Design the sprung lid of an outdoor power socket. It keeps splashes out when shut and locks an inserted plug. Datum: centre of the socket flange's back, z outward, y up.

- Socket rim: z 46.5, 60.9 across, with a round-ended keyway wall 10.8 wide reaching y −35.4.
- Inside the rim, where the hook may dip: a bore 57.9 across, round an insert 46 across that ends at z 45.5.
- Hinge: 4 mm pin at y 40, z 32.5, between ears 26 apart.
- Return spring round the pin: coil 9.5 across, 21 long. Its 1.2 mm leg ends at x −9.8, y 32.1, z 46 and pushes the lid shut with 56 to 162 N mm.
- Fixed stop edge: y 43.6, z 26.6. Opening at least 120°.
- Plug lug: 5.5 wide, rear face 64 outward of the hinge, from y 22.5 up to 38.
- Loads: 120 N from the lug; 30 N from a finger at the opened edge.
- The ground is at y −45.

Quantity: 60,000 a year.

It touches no live part, so tough plain PA6 will do. Injection moulding forms cap, arm, hook and spring room in one piece.

The skirt is 65.3 mm outside. Because it rises as it swings past the rim, its inside flares by 0.4 mm and sits 0.3 mm low, which leaves 0.3 mm above the rim and about 0.75 mm below its keyway wall. An inner land closes on the rim. A round tab reaching y −38.2 gives the finger a hold.

The hook is 12 x 3.2 mm and at most 4.7 mm free: 120 x 4.7 / 20.5 = 28 MPa. It points along the mould's draw.

The arm is 25.2 mm wide between the ears. Its knuckle is hollowed to a 5 mm radius for the coil, and a slot takes the leg. That leaves cheeks of about 1.9 mm on the pin. At the 132° stop, 30 N becomes about 690 N there, or 45 MPa, so this place needs a test.

The model, in FreeCAD:

```python
"""Lid."""

import FreeCAD as App
import Part
from FreeCAD import Vector
from math import acos, atan2, cos, degrees, hypot, radians, sin, sqrt, tan

draft = 1
engage = 37
shroud_d = 56.1
key_w = 6
key_h = 4.9
socket_bore = 57.5
key_y = shroud_d / 2 + key_h - key_w / 2  # centre of the key's round crest and of the keyway
keyway_outside = 10.8
flange_t = 9.5
barrel_d = 61.3
mouth = flange_t + engage
hinge_y = 40
hinge_z = 32.5
hinge_d = 4
lid_d, skirt_z, lid_edge, lid_top, tab_y, tab_r = 65.3, 43.3, 49.4, 52.9, 32, 6.2
panel_w, panel_h, panel_z, rim_line_r = 29, 22, 51.7, 30.4
knuckle_r = 6
arm_x = 12.6
web_x = 11.8
arm_y = 28.5
web_y = 31.5
hook_y, hook_w, hook_t, hook_l = 26.3, 12, 3.2, 5.3
skirt_flare, skirt_drop = 0.4, 0.3
wire_d = 1.2
coil_r = 4.15
coil_turns = 16
coil_pitch = 1.25
leg_from = -10
leg_to = 255
lid_leg = 15.1
coil_sweep = 360 * (coil_turns - 1) + leg_to - leg_from
coil_l = coil_pitch * coil_sweep / 360
nest_r, nest_x, nest_lip = coil_r + wire_d / 2 + 0.25, coil_l / 2 + wire_d / 2 + 0.2, 3


def polar(r, angle):
    return r * cos(radians(angle)), r * sin(radians(angle))


def revolved(*profile):
    """A solid of revolution about z, from (radius, z) corners."""
    points = [Vector(r, 0, z) for r, z in profile]
    face = Part.Face(Part.makePolygon(points + points[:1]))
    return face.revolve(Vector(0, 0, 0), Vector(0, 0, 1), 360)


def polygon(points, x=0):
    """A closed wire through (y, z) points, in the plane at x."""
    corners = [Vector(x, y, z) for y, z in points]
    return Part.makePolygon(corners + corners[:1])


def arc_closed(points, through):
    """A wire along (y, z) points, closed by an arc from the last through a point to the first."""
    corners = [Vector(0, y, z) for y, z in points]
    arc = Part.Arc(corners[-1], Vector(0, *through), corners[0]).toShape()
    return Part.Wire(Part.makePolygon(corners).Edges + [arc])


def across(wire, x):
    """A solid from a wire in the YZ plane, reaching x to each side."""
    return Part.Face(wire).translated(Vector(-x, 0, 0)).extrude(Vector(2 * x, 0, 0))


def tangent(point, r, side):
    """Where a line from a (y, z) point touches the circle r round the hinge."""
    dy, dz = point[0] - hinge_y, point[1] - hinge_z
    y, z = polar(r, degrees(atan2(dz, dy) + side * acos(r / hypot(dy, dz))))
    return hinge_y + y, hinge_z + z


def entry(start, end, r):
    """Where a line from one (y, z) point to another enters the circle r round the hinge."""
    dy, dz = start[0] - hinge_y, start[1] - hinge_z
    uy, uz = end[0] - start[0], end[1] - start[1]
    length = hypot(uy, uz)
    uy, uz = uy / length, uz / length
    along = dy * uy + dz * uz
    t = -along - sqrt(along ** 2 - dy ** 2 - dz ** 2 + r ** 2)
    return start[0] + t * uy, start[1] + t * uz


arm_root, arm_crest = (arm_y, lid_edge + 0.6), (lid_d / 2 - 0.5, lid_edge)
arm_top = tangent(arm_crest, knuckle_r, -1)


def spring_nest():
    """The room for the coil in the lid's knuckle, open downward and toward the flange."""
    back, lip, bottom = hinge_y - 8, hinge_y + nest_lip, hinge_z - knuckle_r - 1
    ramp = (back, hinge_z + nest_r + 0.125)
    ramp_end = (hinge_y, ramp[1] - 8 * tan(radians(draft)))
    nest = across(arc_closed([entry(ramp, ramp_end, nest_r), ramp, (back, bottom), (lip, bottom),
                              entry((lip, bottom), (lip, hinge_z), nest_r)],
                             (hinge_y + nest_r, hinge_z)), nest_x + 1)
    # The ends of the nest have draft
    wide = nest_x + 0.15
    narrow = wide - 14 * tan(radians(0.6))
    ends = Part.makePolygon([Vector(x, y, hinge_z - 10) for x, y in (
        (-wide, back), (wide, back), (narrow, back + 14), (-narrow, back + 14), (-wide, back))])
    return nest.common(Part.Face(ends).extrude(Vector(0, 0, 20)))


def leg_slot():
    """The spring's lid leg lies in the arm, and bears on the top of the skirt."""
    end = spring_tip.z + 0.6
    depth = arm_x + spring_tip.x + wire_d / 2 + 0.4
    lean = (3.4 - wire_d - 0.4) / 7

    def section(x, inset):
        def slope(drop):
            return web_y + wire_d + 0.4 + lean * drop - inset * hypot(1, lean)
        return polygon([(web_y + inset, end - inset), (web_y + inset, end - 7 + inset),
                        (slope(7 - inset), end - 7 + inset), (slope(inset), end - inset)], x)

    return Part.makeLoft([section(-arm_x, 0), section(-arm_x + depth, depth * tan(radians(0.6)))], True, True)


def skirt_room(d, y):
    """The skirt rises as it swings past the barrel's rim, so its inside flares and lies low."""
    return Part.makeCone(d / 2 + skirt_flare, d / 2, mouth - skirt_z, Vector(0, y - skirt_drop, skirt_z))


def spring_point(angle, along, x):
    """A point on the coil's tangent at an angle from the socket's axis."""
    z, y = polar(coil_r, angle)
    dz, dy = polar(along, angle + 90)
    return Vector(x, hinge_y + y + dy, hinge_z + z + dz)


spring_tip = spring_point(leg_to, lid_leg, -coil_l / 2)


def cap_outline(z, inset):
    """The round lid with its tab, the corners between them rounded by 6."""
    lid_r, tab, corner = lid_d / 2 - inset, tab_r - inset, 6 + inset
    reach = lid_d / 2 + 6
    y = -(reach ** 2 + tab_y ** 2 - (tab_r + 6) ** 2) / (2 * tab_y)
    centre = Vector(sqrt(reach ** 2 - y ** 2), y, z)
    axis, tab_centre = Vector(0, 0, z), Vector(0, -tab_y, z)
    rim = axis + (centre - axis) * (lid_r / reach)
    neck = tab_centre + (centre - tab_centre) * (tab / (tab_r + 6))
    middle = centre + ((rim + neck) * 0.5 - centre).normalize() * corner
    rim_2, neck_2, middle_2 = [Vector(-p.x, p.y, p.z) for p in (rim, neck, middle)]
    return Part.Wire([
        Part.Arc(rim, Vector(0, lid_r, z), rim_2).toShape(),
        Part.Arc(rim_2, middle_2, neck_2).toShape(),
        Part.Arc(neck_2, Vector(0, -tab_y - tab, z), neck).toShape(),
        Part.Arc(neck, middle, rim).toShape(),
    ])


def hook_outline(z, inset):
    """A rectangle with corners rounded by 0.5."""
    x, y = hook_w / 2 - 0.5, hook_t / 2 - 0.5
    corners = []
    for angle, cx, cy in ((0, x, y), (90, -x, y), (180, -x, -y), (270, x, -y)):
        centre = Vector(cx, cy - hook_y, z)
        corners.append([centre + Vector(*polar(0.5 - inset, angle + a), 0) for a in (0, 45, 90)])
    edges = []
    for corner, following in zip(corners, corners[1:] + corners[:1]):
        edges.append(Part.Arc(*corner).toShape())
        edges.append(Part.LineSegment(corner[2], following[0]).toShape())
    return Part.Wire(edges)


sag = lid_top - lid_edge
dome_r = ((lid_d / 2) ** 2 + sag ** 2) / (2 * sag)
cap_h = lid_top - skirt_z + 1
cap = Part.makeLoft([cap_outline(skirt_z, 0), cap_outline(skirt_z + cap_h, cap_h * tan(radians(draft)))], True, True)
cap = cap.common(Part.makeSphere(dome_r, Vector(0, 0, lid_top - dome_r), Vector(0, -1, 0)))
dome = [f for f in cap.Faces if isinstance(f.Surface, Part.Sphere)][0]
cap = cap.makeFillet(1.2, dome.Edges)
# fine line inside the rim
cap = cap.cut(Part.makeTorus(rim_line_r, 0.5, Vector(0, 0, lid_top - rim_line_r ** 2 / (2 * dome_r) + 0.2)))

arm_under = (arm_y - 1.2, lid_edge - 1)
arm = across(arc_closed([arm_top, arm_crest, arm_root, arm_under,
                         entry(arm_under, (hinge_y + 2, hinge_z + 3.5), knuckle_r)],
                        (hinge_y, hinge_z - knuckle_r)), arm_x)
# web under the arm
web = across(polygon([(arm_y - 1, lid_edge - 0.5), (arm_y - 1, skirt_z), (web_y, skirt_z),
                      (hinge_y - 2.5, hinge_z + 4.5), (hinge_y + 1, hinge_z + 5.8)]), web_x)
lid = cap.fuse(arm).removeSplitter().fuse(web).removeSplitter()

# Inside the skirt, a land shuts on the rim of barrel and keyway
lid = lid.cut([
    skirt_room(barrel_d + 0.9, 0),
    skirt_room(keyway_outside + 0.9, -key_y),
    revolved((0, mouth), (socket_bore / 2 - 1.5, mouth), (socket_bore / 2 - 3, mouth + 1.5),
             (15, panel_z - 2.2), (0, panel_z - 2.2)),
])
lid = lid.cut(Part.makeBox(panel_w, panel_h, 2, Vector(-panel_w / 2, -panel_h / 2, panel_z)))

# Hook that falls behind a plug's lug
hook_top = skirt_z + hook_l + 0.2
hook = Part.makeLoft([hook_outline(hook_top - hook_l, hook_l * tan(radians(draft))), hook_outline(hook_top, 0)], True, True)
lid = lid.fuse(hook).removeSplitter()

lid = lid.cut(spring_nest()).cut(leg_slot())
lid = lid.cut(Part.makeCylinder(hinge_d / 2 + 0.12, 2 * arm_x, Vector(-arm_x, hinge_y, hinge_z), Vector(1, 0, 0)))

result = lid
Part.show(result)
```
